This arm carries rope sheaves above the beam of a leg trainer. Datum: the axis of the post below it and the post's top face; distances run to front or rear.

- Post: 30 mm square, M6 thread in its core, at 0.
- Cross rail: 30 mm square, slotted for M6 nuts, 127 mm to the rear. Its underside is 30 mm above the datum. Its top face must stay free for other sheaves.
- Guide sheave bracket: on the arm's inner side, 15 mm up, M6 at 124 and 150 mm to the front.
- Angle bracket: under the arm, M6 at 47 mm to the front.
- Load: the rope pulls the guide sheave down and to the rear, 250 N each way, 137 mm to the front.
- Room: 300 mm to the front, 170 mm to the rear.

Quantity is 40 a year, indoors.

A 30 mm slotted profile in 6063-T6 fills the height between post and rail, and its slots take the sheave and angle brackets wherever they must sit. It is sawn to 420 mm, from 270 mm in front of the post to 150 mm behind, which puts the rail's full width on the arm.

Only two holes are drilled, both 6.6 mm. Over the post, a 12 mm counterbore from above lets the screw head through the lips to the slot's floor, 9.2 mm down. At the rail the counterbore comes from below, so the rail is held without touching its top face.

The guide sheave bends the arm over the post by at most 250 N × 137 mm = 34 N m. Where the counterbore cuts the lips, about 1.8 cm³ of section modulus remains, which gives 19 MPa.

CAD program (CadQuery, mm):

```python
"""Fixed arm. z points to the rear and y up; the origin is on the post's axis, 15 mm above the post's top face."""

import cadquery as cq


class P30:  # mates with slot 6 nuts; the core is tapped M6 in the post, and stays plain in this arm
    size = 30
    corner = 2.5
    slot = 6.2
    lip = 3
    grip = 5.6
    wall = 1.8
    wide = 7.2
    deep = 9.2
    floor = 4.3
    core = 5
    void = 4.3


CLEAR = {3: 3.4, 4: 4.5, 5: 5.5, 6: 6.6, 8: 8.5}  # holes for screws
FIXED_ARM_FRONT = 270
FIXED_ARM_L = 420
HEAD_ROOM = {4: 7.5, 6: 12}
SLING_Y = 150
SHEAVE_R = 23
RAIL_Y = SLING_Y - SHEAVE_R


def profile_bar(p, start, length):
    h = p.size / 2
    slot = [(p.slot / 2 + 0.6, h), (p.slot / 2, h - 0.6), (p.slot / 2, h - p.lip), (p.grip, h - p.lip), (p.grip, h - p.wall), (p.wide, h - p.wall),
            (p.wide, h - p.deep + p.wide - p.floor), (p.floor, h - p.deep)]
    base = cq.Workplane("XY", origin=(0, 0, start))
    bar = base.rect(p.size, p.size).extrude(length).edges("|Z").fillet(p.corner)
    groove = (
        cq.Workplane("XY", origin=(0, 0, start))
        .polyline(slot[::-1] + [(-x, y) for x, y in slot])
        .close()
        .extrude(length)
    )
    for angle in (0, 90, 180, 270):
        bar = bar.cut(groove.rotate((0, 0, 0), (0, 0, 1), angle))
    pitch = 2 * (p.wide + 1.75) + p.void
    voids = (
        cq.Workplane("XY", origin=(0, 0, start))
        .rarray(pitch, pitch, 2, 2)
        .rect(p.void, p.void)
        .extrude(length)
        .edges("|Z")
        .fillet(1.4)
    )
    core = cq.Workplane("XY", origin=(0, 0, start)).circle(p.core / 2).extrude(length)
    return bar.cut(voids).cut(core)


POST_SCREW, RAIL_SCREW = (1, 0), (-1, RAIL_Y)  # in an arm: the side of the head, and the place; the rail is screwed from below, which leaves its top slot to the rear sheaves
start = -FIXED_ARM_FRONT
length = FIXED_ARM_L
screws = [POST_SCREW, RAIL_SCREW]

part = profile_bar(P30, start, length)
for side, z in screws:
    face = cq.Plane(origin=(0, side * P30.size / 2, z), xDir=(1, 0, 0), normal=(0, side, 0))
    part = (
        part.copyWorkplane(cq.Workplane(face))
        .pushPoints([(0, 0)])
        .cboreHole(CLEAR[6], HEAD_ROOM[6], P30.deep, P30.size)
    )

result = part
```
